- Stiffens an angle bracket beside the bed of a gear shaping machine. Six such brackets help the bed's rim to carry the splash tray and the enclosure standing in it.
- The bracket is bent from 6 mm mild steel (yield 235 N/mm²), 50 mm wide, with an inside radius of 6 mm. From its outer corner, one leg runs 100 mm out under the tray and the other 110 mm down the bed.
- An M10 cap screw sits at mid-width in the upright leg, 70 mm below the top. Its head is 16 mm across, and the key comes from outside.
- Load: an estimated 470 kg of enclosure, taken wholly on the six brackets, 470 x 9.81 / 6 = 770 N, down at the tip of the level leg.
- Cutting oil drips here, in shops at up to 40 °C.
- 144 a year.

The level leg is too weak alone. At the edge of the bend it sees 770 N x 88 mm = 68 N m, and 68,000 / (50 x 6² / 6) = 226 N/mm², almost its yield. A plate set on edge between the legs cures that with little steel: beside the bend it is 99 mm deep.

It is laser cut from 6 mm S235, the bracket's own thickness, and welded in. The shape is a triangle with three corners taken off. The inner one is cut 10 x 10 mm, so the plate starts 4 mm past the bend's radius and needs no fitting. The two outer ones end in 10 mm edges, because a sharp point would burn away in welding. Both stop 5 mm short of the legs' ends.

The gusset stands 17 to 23 mm to one side of the bracket's middle. That leaves 9 mm beside the screw's head; a central gusset would cover it.

The model, in CadQuery:

```python
"""Bracket gusset."""

import cadquery as cq

result = (
    cq.Workplane("YZ", origin=(17, 0, 0))
    .polyline([(6, -16), (16, -6), (95, -6), (95, -16), (16, -105), (6, -105)])
    .close()
    .extrude(23 - 17)
)
```
